- Floor of a robot's shoulder bay: carries both shoulder towers and the power units, above the battery.
- Datum: on the underside, midway between the side walls and halfway along them; y to the rear.
- Below: 8 mm side walls at x ±104, 80 long; M4 threads at y 0, ±32, 3 mm dowels at y ±16. Battery 2 mm under the datum. Its connector has M3 threads at (±24, 51); leads rise at (14, 43) and (−18, 42).
- Above: 16 mm towers at x ±59.2; M4 threads at y −31, 5, 41, dowels at −13, 23. Computer: M4 threads at (±30, −74).
- Power units, M3 threads: (−41, −19), (5, −19), (−38, 15), (−10, 15), (5, 16), (23, 16), (19, −19), (37, −19).
- Resistor, 100 W of heat: M3 clearance holes at (−84, −47), (−84, 43).
- Each tower brings 157 N m fore and aft.
- 10 a year.

Everything bolts to one flat sheet, so I keep it a plain 6 mm plate, 240 mm wide, with rounded corners. It is 6061, which also leads the resistor's heat away, milled in two set-ups and anodised.

The towers decide the thickness. Over screws 72 mm apart, 157 N m is 2.2 kN up and down. It crosses 33 mm from tower to wall. Held flat at both ends, the plate would see 2.2 × 33 / 2 = 36 N m, but the wall can't hold it so: its screws stand 4 mm from its edge and would need 36 / 4 = 9 kN, where an M4 is tightened to about 4. The wall is nearer a hinge, and the plate sees 2.2 × 33 = 73 N m at the tower. On about 40 mm of width that is 300 MPa, against some 275 at yield.

So in 6061 the plate bends for good at the towers' full torque. Before it is made, the alloy must change to 7075-T6, which yields at some 500 MPa and still leads the heat away; the 6 mm can stay.

The battery passes 2 mm below, so the screws for towers, computer and power units are countersunk from underneath. The wall and connector screws come from above. Dowel holes place walls and towers. A 52 × 16 mm slot lets the battery's leads through.

The model, in OpenSCAD:

```openscad
// Shelf.

$fn = 96;
eps = 0.01;

SHOULDER = [185, 5, 1355];
CLEARANCE = [[3, 3.4], [4, 4.5]];  // ISO 273 medium
DOWEL_PLAY = 0.1;

// The large joint module; z runs from the output face to the lid
FACE = 10;  // thickness of the turning output ring
CUP = 31.8;  // the flexspline's length
FLANGE = 11;  // thickness of the housing's flange
COLLAR = 16;  // thickness of the bracket round the barrel
DOWEL = 3;
SPLINE_END = FACE + CUP;
HOUSING_START = SPLINE_END + 2;
SEAT = HOUSING_START + FLANGE;

DOCK_SCREWS = [for (x = [-24, 24]) [x, 51]];
SIDE_X = 100;
SIDE = 8;
SIDE_SCREWS = [-32, 0, 32];
SIDE_DOWELS = [-16, 16];
SHELF = 6;
SHOULDER_FACE = -63;  // from the shoulder's centre
TOWER_X = SHOULDER[0] + SHOULDER_FACE - SEAT - COLLAR / 2;
TOWER_FEET = [-36, 0, 36];
TOWER_DOWELS = [-18, 18];
CASE = [104, 74, 22];
CASE_Y = -63;
CASE_FEET = [-30, 30];
// on the shelf: size, places
UNITS = [
    [[58, 37, 20], [[-18, -19]]],  // Converter
    [[40, 22, 12], [[-24, 15]]],  // Logic converter
    [[30, 30, 24], [[14, 16], [28, -19]]]  // Contactor
];
RESISTOR_AT = [-84, -2];
RESISTOR_SCREWS = [-45, 45];
WAIST_RIB_Y = CASE_Y - CASE[2] / 2;

// A convex outline round circles [x, y, r], symmetric about x = 0
module both_sides(wheels) {
    hull()
        for (way = [-1, 1], w = wheels)
            translate([way * w[0], w[1]]) circle(r = w[2]);
}

module oblong(x0, x1, y0, y1, r) {
    hull()
        for (x = [x0 + r, x1 - r], y = [y0 + r, y1 - r])
            translate([x, y]) circle(r = r);
}

// Holes through the shelf
module drill(places, d) {
    for (p = places)
        translate([p[0], p[1], -eps]) cylinder(d = d, h = SHELF + 2 * eps);
}

// Countersunk clearance holes, 90 degrees, with their heads at the underside
module sink(places, d, head = 2.24) {
    r = head * d / 2;
    hole = lookup(d, CLEARANCE) / 2;
    for (p = places)
        translate([p[0], p[1], 0])
            rotate_extrude()
                polygon([[0, -1], [r + 1, -1], [hole, r - hole], [hole, SHELF + eps], [0, SHELF + eps]]);
}

difference() {
    linear_extrude(SHELF)
        both_sides([[52, -76, 12], [96, -38, 24], [96, 36, 24], [56, 62, 10]]);

    drill([for (x = [-1, 1], y = SIDE_SCREWS) [x * (SIDE_X + SIDE / 2), y]], lookup(4, CLEARANCE));
    sink([for (x = [-1, 1], y = TOWER_FEET) [x * TOWER_X, SHOULDER[1] + y]], 4);
    sink([for (x = CASE_FEET) [x, WAIST_RIB_Y]], 4);
    sink([for (unit = UNITS, at = unit[1], way = [-1, 1]) [at[0] + way * (unit[0][0] / 2 - 6), at[1]]], 3);
    drill([for (y = RESISTOR_SCREWS) RESISTOR_AT + [0, y]], 3);
    drill(DOCK_SCREWS, lookup(3, CLEARANCE));

    // dowels
    drill([for (way = [-1, 1], y = SIDE_DOWELS) [way * (SIDE_X + SIDE / 2), y]], DOWEL + DOWEL_PLAY);
    drill([for (way = [-1, 1], y = TOWER_DOWELS) [way * TOWER_X, SHOULDER[1] + y]], DOWEL + DOWEL_PLAY);

    // for the dock's leads
    translate([0, 0, -eps])
        linear_extrude(SHELF + 2 * eps)
            oblong(-26, 26, 31, 47, 6.5);
}
```
